A charging coil hangs inside the lid of a wafer case, facing the wafer's centre. This part carries it and closes the lid's opening. Datum: the lid roof's inner face, z = 0, positive towards the wafer, on the wafer's axis.

- Wafer face at z = 11.7 mm; the coil head's face must stay 1 to 4 mm from it.
- Ferrite core: 24 mm disc, 1.5 mm thick, with a 3 mm radial slot along +x. Core and coil together are 4 mm high and will be covered with poured resin.
- Two leads, 1 mm across, leave downwards at x = 6 and 8 mm.
- The roof is 2 mm thick, with a 20 mm central opening and four 5.2 mm holes at radius 17.6 mm, at 45° and every 90° from there.
- Outside the roof lies a 2 mm chassis disc with 2.6 mm holes in line with these. It must be clamped to the roof from outside.
- No leak path may reach the wafer's side.
- 2,000 a year; 10 to 40 °C.

The holder is a moulded polycarbonate flange, 54 mm across and 3.2 mm thick, with a cup on top. The cup's rim is at z = 9, so resin poured level with it stays 2.7 mm from the wafer. Its 26 mm bore takes the core; the floor at z = 4 leaves 1 mm of resin over the coil. A 2.6 mm key enters the core's slot and lines it up with two 1 mm lead holes, which the leads themselves plug against the resin.

For the seal I choose a 43 x 1.5 mm O-ring outside the roof's holes. Its groove is 1.15 mm deep, so the cord is squeezed 23% when the flange meets the roof.

Four 4.8 mm bosses take 2.2 x 8 mm thread-forming screws from outside. They are blind, with 1.4 mm of plastic over the pilots, so no screw opens a path. Their lower ends enter the roof holes with 0.2 mm of clearance all round and centre the part.

CAD program (build123d, mm):

```python
"""Coil holder. The lid roof's inner face, the brief's z = 0, is at z = -10 here; up is towards the wafer."""

from math import cos, radians, sin
from build123d import *

WALL, RIB, DRAFT, BLEND, ROOT = 2, 1.2, 2, 1, 0.5
PLAY = 0.2
RIB_DRAFT = 0.6
ROOF_Z = -10
HOLDER_D, HOLDER_T, POT_D, POT_Z = 54, 3.2, 26, -1  # the potting stands 2.7 off the wafer
BOSS_R, BOSS_D, BOSS_Z, DISH = 17.6, 4.8, -4, 0.7
SEAL_BORE, SEAL_CORD, GROOVE_W, GROOVE_H = 43, 1.5, 2.1, 1.15  # 23% squeeze
CORE_D = 24
CORE_Z = -6
LEAD_X, LEAD_D, LEAD_PITCH, LEAD_SLOT = 7, 1, 2, 3  # each lead plugs its own hole against the resin
SMALL_SCREW = (2.2, 8, 4.2, 1.8)
PILOT = 0.88  # mouth of a cored hole over the screw's diameter


def polar(r, angle, aside=0):
    a = radians(angle)
    return r * cos(a) - aside * sin(a), r * sin(a) + aside * cos(a)


def grown(plan, by):
    """The faces of a plan, wider by so much all round."""
    return [Face(f.outer_wire().offset_2d(by)) if by else f for f in plan.faces()]


def drafted(plan, z0, z1, grow=0, blend=0, draft=DRAFT, mode=Mode.ADD):
    """Extrudes a plan from z0 to z1 with draft, and rounds the far edge."""
    solids = []
    for face in grown(plan, grow):
        solid = Solid.extrude(face, (0, 0, abs(z1 - z0)))
        solid = solid.draft(solid.faces().filter_by(Plane.XY, reverse=True), Plane.XY, draft)
        solid = solid.fillet(blend, solid.faces().sort_by(Axis.Z)[-1].edges()) if blend else solid
        solids.append(Pos(Z=z0) * (solid if z1 > z0 else solid.mirror(Plane.XY)))
    add(solids, mode=mode)


def upright(points):
    """A face through (x, z) points."""
    return Face(Wire.make_polygon([(x, 0, z) for x, z in points]))


def revolved(points, mode=Mode.ADD):
    """Revolves a section of (r, z) points about the axis."""
    revolve(upright(points), Axis.Z, mode=mode)


def discs(d, places=((0, 0),)):
    with BuildSketch(mode=Mode.PRIVATE) as plan:
        with Locations(*places):
            Circle(d / 2)
    return plan.sketch


def oblongs(length, width, corner, places):
    with BuildSketch(mode=Mode.PRIVATE) as plan:
        with Locations(*places):
            RectangleRounded(length, width, corner)
    return plan.sketch


BOSSES = [polar(BOSS_R, 45 + 90 * k) for k in range(4)]
LEADS = [(LEAD_X + s * LEAD_PITCH / 2, 0) for s in (1, -1)]

top, pot, seal = ROOF_Z + HOLDER_T, POT_D / 2, (SEAL_BORE + SEAL_CORD) / 2
with BuildPart() as holder:
    drafted(discs(HOLDER_D), ROOF_Z, top, blend=BLEND)
    revolved([(pot, top), (seal, top), (seal - 1, top - DISH), (pot, top - DISH)], Mode.SUBTRACT)
    # cup for the coil, cored from below, with a key for the core's slot and a hole for each lead
    drafted(discs(POT_D + 3), top - DISH, POT_Z, blend=ROOT)
    drafted(discs(POT_D), POT_Z, CORE_Z, mode=Mode.SUBTRACT)
    drafted(discs(CORE_D), ROOF_Z, CORE_Z - WALL, blend=ROOT, mode=Mode.SUBTRACT)
    drafted(oblongs(3, LEAD_SLOT - 2 * PLAY, ROOT, [(CORE_D / 2, 0)]), CORE_Z, CORE_Z + RIB)
    drafted(discs(LEAD_D, LEADS), CORE_Z - WALL, CORE_Z, draft=RIB_DRAFT, mode=Mode.SUBTRACT)
    # O-ring groove
    revolved([(seal - GROOVE_W / 2, ROOF_Z), (seal + GROOVE_W / 2, ROOF_Z), (seal + GROOVE_W / 2, ROOF_Z + GROOVE_H), (seal - GROOVE_W / 2, ROOF_Z + GROOVE_H)], Mode.SUBTRACT)
    # blind screw bosses, which also centre it in the lid
    drafted(discs(BOSS_D, BOSSES), top - DISH, BOSS_Z, blend=BLEND)
    drafted(discs(BOSS_D, BOSSES), ROOF_Z, ROOF_Z - WALL + PLAY)
    drafted(discs(PILOT * SMALL_SCREW[0], BOSSES), ROOF_Z - WALL, BOSS_Z - 1.4, draft=RIB_DRAFT, mode=Mode.SUBTRACT)

result = holder.part
```
